A pump motor of 0.98 kg, 60 mm across, has to hang inside the sealed box of a pool robot without any screw passing through the box's cover. Its face has four M4 threads on a 38 mm circle, at 45° to the axes, and a pilot 22 mm across and 5 mm long, of which 3 mm must stay free to centre itself in the cover. The cover offers four bosses for 3.5 mm screws at 39 mm to each side of the shaft and 20 mm above and below it, 3.5 mm clear of its inner face, and the box's wall is 35 mm above the shaft. The motor's torque peaks at 0.4 N m, the air is dry, and 30,000 are wanted yearly.

The motor's threads face the cover, so its screws have to be driven from that side before the motor goes in. An adapter plate solves this: it is screwed to the motor on the bench, and then to the bosses from the motor's side, where the outer holes lie clear of the 60 mm can.

The pilot leaves 2 mm for the thickness, and steel is stiff enough at that. The plate is flat, so one stamping die pierces and blanks it from galvanised strip; in dry air the zinc is protection enough.

It measures 92 x 56 mm with 5 mm corners, which keeps 5 mm of metal beyond the outer holes and stays 7 mm off the box's wall. The middle hole is 22.2 mm, slightly loose, because the cover centres the pilot and two tight fits would fight. The 4.5 and 3.9 mm screw holes give the same freedom.

The model, in build123d:

```python
"""Pump plate."""

import math
from build123d import *

CLEAR = 3.9
M4_CLEAR = 4.5
STEEL_T = 2
PUMP_PILOT_D = 22
PUMP_PCD = 38
PUMP_PLATE = (92, 56)
PUMP_PLATE_R = 5
PUMP_PLATE_SCREWS = [(x, y) for x in (-39, 39) for y in (-20, 20)]


def polar(r, degrees):
    return r * math.cos(math.radians(degrees)), r * math.sin(math.radians(degrees))


def pump_screws():
    return [polar(PUMP_PCD / 2, 45 + 90 * k) for k in range(4)]


with BuildPart() as plate:
    with BuildSketch():
        RectangleRounded(*PUMP_PLATE, PUMP_PLATE_R)
        Circle(PUMP_PILOT_D / 2 + 0.1, mode=Mode.SUBTRACT)
        with Locations(*pump_screws()):
            Circle(M4_CLEAR / 2, mode=Mode.SUBTRACT)
        with Locations(*PUMP_PLATE_SCREWS):
            Circle(CLEAR / 2, mode=Mode.SUBTRACT)
    extrude(amount=STEEL_T)

result = plate.part
```
